- Right suspension arm of a floor robot: holds the wheel, its motor and its gears.
- Datum: axle centre in the plane of the motor's face; u forward, v up, w outboard.
- Tyre 70 × 19 mm, from w −19.8 to −0.8; hollow hub, its boss ending at w −11.5. Axle 5 mm, in two bushes 5 × 9 × 4.
- Gear shafts on a line rising 9°, at 18.2 and 35.0 mm from the axle, on 2 mm pins; motor at 51.5. Gears lie between w 2.0 and 15.8, up to 29 mm across. A cover closes them outboard.
- Motor 27.7 mm across, lying inboard; boss 10 × 2, two M2.5 screws 16 apart.
- Pivot: 3 mm pin at u 59, v −14, between lugs at w −24.4 and 1.9; swing 21°.
- Spring: 8 N rearward at u 52.5, v 29.5.
- Lift switch: its lever, at u 41, v 27.5, w −9 to −5, is to be pressed when the wheel has dropped.
- Wheel load 15 N; dust and hair; grease inside.
- 60,000 a year.

One ABS moulding does the work of gear case, motor mount and swinging arm, so the shaft distances depend on one tool. The floor is 1.8 mm and the walls about 2 mm, with a tongue at the seam that laps into the cover and keeps grease in.

The axle boss, 13.2 mm across, reaches in to w −11.3, inside the hub. That puts the inner bush almost under the tyre's middle. Fifteen newtons at 10.3 mm give 155 N·mm at the boss's root, under 1 MPa.

A cradle of 31.8 mm steadies the motor. Its wall would all but touch the tyre, so it is open on that side. The pivot boss is 26.1 mm long, which stops the arm from twisting. Its cored hole is drilled to 3.1 mm, since draft over that length would leave the pin loose at one end.

A flat horn, 3 mm thick, takes the spring nearly in its own plane, and a 3.2 mm finger beside it works the switch. The gear pins press into 1.98 mm holes.

CAD program (CadQuery, mm):

```python
"""Right arm case. x, y and z run along u, v and w; the axle stands at x 1, y 35, and the motor's face on z = 0."""

import math
import cadquery as cq

SIDES = (1, -1)
DRAFT = 0.6
THIN, TAPER = 1.8, 1.2  # wall and draft of gear cases, ducts and small bosses
LEAN, STEP_LAND = 3, 0.3  # slope of the faces along which the halves of the mould shut on each other, and the ledge beside what stands on a step
THIN_COVE = 0.9
PILOT, BOSS = 1.75, 5  # tapping screws of 2.2
AXLE = (1, 35)
PIVOT = (60, 21)
PIVOT_X = (97, 123.1)
PIVOT_RUN = 3.1
PIVOT_BOSS = 7
ARM_X = 121.3
ARM_SPLIT = 12.2
ARM_RISE = 9
ARM_R = 17.4
ARM_NOSE = 16.4
CRADLE_R = 15.9
WHEEL_STAGES = [(0.7, 12, 40), (0.6, 12, 44), (0.5, 12, 54)]  # module and teeth, from the axle to the motor
PLANES = [(2.2, 3), (5.7, 4), (10.2, 5.5)]  # start and width of the three gear planes, from the motor's face
PIN_PRESS = 1.98
AXLE_D = 5
BUSHES = (-11.3, -2.2)
BUSH_L = 4
HORN = (53.5, 64.5)
HORN_T = 3
HORN_HOLE = 2.2
FINGER = (58, 66.5)
MOTOR_D = 27.7
MOTOR_PITCH = 8
MOTOR_WALL = 1.5


def polar(r, angle, at=(0, 0)):
    return at[0] + r * math.cos(math.radians(angle)), at[1] + r * math.sin(math.radians(angle))


def heading(a, b):
    return math.degrees(math.atan2(b[1] - a[1], b[0] - a[0]))


def turn(point, angle, at=(0, 0)):
    """A point given in a frame that stands at `at` and is turned by angle."""
    return polar(math.hypot(*point), heading((0, 0), point) + angle, at)


WHEEL_TRAIN = [AXLE]
for module, driver, driven in WHEEL_STAGES:
    WHEEL_TRAIN.append(polar(module * (driver + driven) / 2, ARM_RISE, WHEEL_TRAIN[-1]))
ARM_SCREWS = [turn(p, ARM_RISE, AXLE) for p in ((24, -19.3), (34, 19.1), (61, -16.2), (-5, 19.2))]
axle, second, first, motor = WHEEL_TRAIN


def disc(z, d, *centres):
    return cq.Workplane("XY", origin=(0, 0, z)).pushPoints(centres).circle(d / 2)


def hull(z, *circles):
    """The tight outline round circles (centre, radius), listed anticlockwise, at height z."""
    normals = [
        heading(a, b) - math.degrees(math.acos((ra - rb) / math.dist(a, b)))
        for (a, ra), (b, rb) in zip(circles, circles[1:] + circles[:1])
    ]
    shape = cq.Workplane("XY", origin=(0, 0, z))
    for i, (at, r) in enumerate(circles):
        a, b = normals[i - 1], normals[i]
        start = polar(r, a, at)
        shape = shape.lineTo(*start) if i else shape.moveTo(*start)
        shape = shape.threePointArc(polar(r, a + (b - a) % 360 / 2, at), polar(r, b, at))
    return shape.close()


def slot(z, a, b, width):
    return hull(z, (a, width / 2), (b, width / 2))


def ear(z, screw):
    """A lug from the gear case out to a screw."""
    centre = min(WHEEL_TRAIN, key=lambda c: math.dist(c, screw))
    return slot(z, screw, polar(3.5, heading(screw, centre), screw), BOSS)


def arm_outline(z, t):
    return hull(z, (AXLE, ARM_R - t), (motor, ARM_NOSE - t))


def horn_plan(z, t):
    return hull(z, (polar(12, 130, motor), 2 + t), (polar(12, 55, motor), 3 + t), (FINGER, 2.6 + t), (HORN, 3.2 + t))


def web_plan(z, t):
    """The web from the motor's cradle to the pivot."""
    return slot(z, PIVOT, polar(CRADLE_R - 2, heading(motor, PIVOT), motor), 3.4 + 2 * t)


inner, outer = (x - ARM_X for x in PIVOT_X)

case = horn_plan(0, 0).extrude(HORN_T)  # takes the spring
case = case.union(web_plan(outer, 0).extrude(-14 - outer, taper=TAPER))

# the room from the horn and from the pivot to the seam of the case; it widens on the way
foot = arm_outline(THIN, -0.4).extrude(ARM_SPLIT - THIN, taper=TAPER)  # their feet on the wall
case = case.union(horn_plan(HORN_T, STEP_LAND).extrude(ARM_SPLIT - HORN_T, taper=-LEAN).intersect(foot))
case = case.union(web_plan(outer, STEP_LAND).extrude(ARM_SPLIT - outer, taper=-LEAN).intersect(foot))

# the gear case from its floor on z = 0 to its seam, with a lap and tapped lugs
case = case.union(arm_outline(ARM_SPLIT, 0).extrude(-ARM_SPLIT, taper=TAPER))
case = case.union(ear(ARM_SPLIT, ARM_SCREWS[0]).extrude(-ARM_SPLIT, taper=TAPER))  # the lug under the arm runs across the whole case
for screw in ARM_SCREWS[1:]:
    case = case.union(ear(ARM_SPLIT, screw).extrude(-5.5, taper=TAPER))
case = case.union(arm_outline(ARM_SPLIT, 1.2).extrude(1.2))
case = case.cut(
    arm_outline(ARM_SPLIT + 1.2, 2.1)
    .extrude(THIN - ARM_SPLIT - 1.2, taper=TAPER)
    .faces("<Z").edges().fillet(THIN_COVE)
)

# cored holes for tapping screws
case = case.cut(disc(ARM_SPLIT, PILOT + 0.08, *ARM_SCREWS[1:]).extrude(-6, taper=0.75))
case = case.cut(disc(ARM_SPLIT, PILOT + 0.08, ARM_SCREWS[0]).extrude(THIN - ARM_SPLIT, taper=0.75))

# the motor's cradle
case = case.union(disc(0, 2 * CRADLE_R, motor).extrude(-14, taper=DRAFT))
case = case.cut(
    disc(0, MOTOR_D + 0.2, motor)
    .extrude(-15, taper=-DRAFT)
    .faces(">Z").edges().fillet(THIN_COVE)
)
spread = 2 * 15 * math.tan(math.radians(DRAFT))
case = case.cut(
    cq.Workplane("XY", origin=(*polar(-14, ARM_RISE, motor), -15))
    .transformed(rotate=(0, 0, ARM_RISE))
    .rect(10 + spread, 16 + spread)
    .extrude(15, taper=DRAFT)
)  # the cradle is open toward the tyre

# pivot
case = case.union(disc(outer, PIVOT_BOSS, PIVOT).extrude(inner - outer, taper=DRAFT))
case = case.cut(disc(inner, PIVOT_RUN, PIVOT).extrude(outer - inner))

case = case.union(disc(0, 3.2, FINGER).extrude(-9.5, taper=TAPER))  # works the lift switch
case = case.cut(disc(-1, HORN_HOLE, HORN).extrude(5))

# axle
case = case.union(disc(0, 13.2, axle).extrude(BUSHES[0], taper=TAPER))
case = case.edges(
    cq.selectors.BoxSelector(
        (axle[0] - 8, axle[1] - 8, -0.5), (axle[0] + 8, axle[1] + 8, 0.5), boundingbox=True
    )
).fillet(THIN_COVE)
case = case.cut(disc(THIN, AXLE_D + 1.5, axle).extrude(BUSHES[0] - THIN, taper=TAPER))
for mouth, way in ((BUSHES[0], 1), (BUSHES[1] + BUSH_L, -1)):  # seats of the bushes, with a lead-in
    case = case.cut(disc(mouth, 8.92, axle).extrude(way * BUSH_L))
    case = case.cut(disc(mouth + way * 1.2, 8.92, axle).extrude(-way * 1.2, taper=-10))

# pins of the gears
case = case.union(disc(1, 4.8, second).extrude(PLANES[1][0] - 1.2, taper=2))
case = case.union(disc(1, 4.6, first).extrude(PLANES[0][0] - 1.2))
case = case.cut(disc(0, PIN_PRESS, second, first).extrude(8))

# motor seat
screws = [polar(s * MOTOR_PITCH, ARM_RISE + 90, motor) for s in SIDES]
case = case.cut(disc(-1, 10.1, motor).extrude(THIN + 2))
case = case.cut(disc(-1, 2.8, *screws).extrude(THIN + 2))
case = case.cut(disc(MOTOR_WALL, 5.2, *screws).extrude(THIN + 0.1 - MOTOR_WALL))

result = case
```
